Under a bench console that stands 3 mm off the bench on its feet, a battery pack of 88 × 52 × 15 mm and 185 g sits in a bay open downward, and this part closes the bay and carries the pack. The bay's mouth measures 100 × 53.2 mm and lies in the middle of a rebate 124.6 × 60.6 mm, 2 mm deep with 3 mm corners; M3 threads stand on the long centre line, 56 mm either side of the middle. The pack is changed now and then by users with oily hands, and 3,000 consoles are built a year.

The pack rests directly on the door, and the rebate only supports it from above, so the door hangs on its two screws. I mould a plain ABS plate 2 mm thick, which fills the rebate flush. Taken as a strip 112 mm long between the screws, under the pack's 1.8 N, it sags 5 × 1.8 × 112³ / (384 × 2200 × 40) = 0.4 mm. The bench is 3 mm away.

At 124 × 60 mm with 2.7 mm corners it has 0.3 mm of gap all round. It overlaps the bay's mouth by 12 mm at the ends, where the screws pass, and by 3.4 mm along the sides.

The holes are 3.5 mm and have no countersinks, because an M3 pan head 2.4 mm high still clears the bench. Edges and holes have 1° of draft, so a simple two-part mould is enough. The door is the same both ways round and can't be put in wrongly.

The model, in build123d:

```python
"""Battery door."""

import math
from build123d import *

CUT = Mode.SUBTRACT
SIDES = (-1, 1)


def tan(degrees):
    return math.tan(math.radians(degrees))


def about(middle, size):
    return middle - size / 2, middle + size / 2


def mid(span):
    return (span[0] + span[1]) / 2


THIN = 2  # thickness of the door
DOOR, DOOR_SCREW_X = (124, 60), 56


def post(at, d, root, tip, draft=0.5, mode=Mode.ADD):
    """A round boss or cored hole along z that narrows from its root."""
    radii = (d / 2, d / 2 - abs(tip - root) * tan(draft))
    with Locations((*at, mid((root, tip)))):
        Cone(*(radii if tip > root else radii[::-1]), abs(tip - root), mode=mode)


def pad_shape(x, y, root, tip, r, angle, tip_r=0):
    with BuildPart() as shape:
        with BuildSketch():
            RectangleRounded(x[1] - x[0], y[1] - y[0], r)
        extrude(amount=abs(tip - root))
        if angle:
            draft(shape.faces().sort_by(Axis.Z)[1:-1], Plane.XY, angle)
        if tip_r:
            fillet(shape.edges().group_by(Axis.Z)[-1], tip_r)
    return Location((mid(x), mid(y), root), (0 if tip > root else 180, 0, 0)) * shape.part


def pad(x, y, root, tip, r, draft=1, mode=Mode.ADD, tip_r=0):
    """A rounded pad or pocket along z that narrows from its root."""
    add(pad_shape(x, y, root, tip, r, draft, tip_r), mode=mode)


with BuildPart() as door:
    pad(about(0, DOOR[0]), about(0, DOOR[1]), 0, THIN, 2.7)
    for side in SIDES:
        post((side * DOOR_SCREW_X, 0), 3.5, THIN, 0, 1, CUT)

result = door.part
```
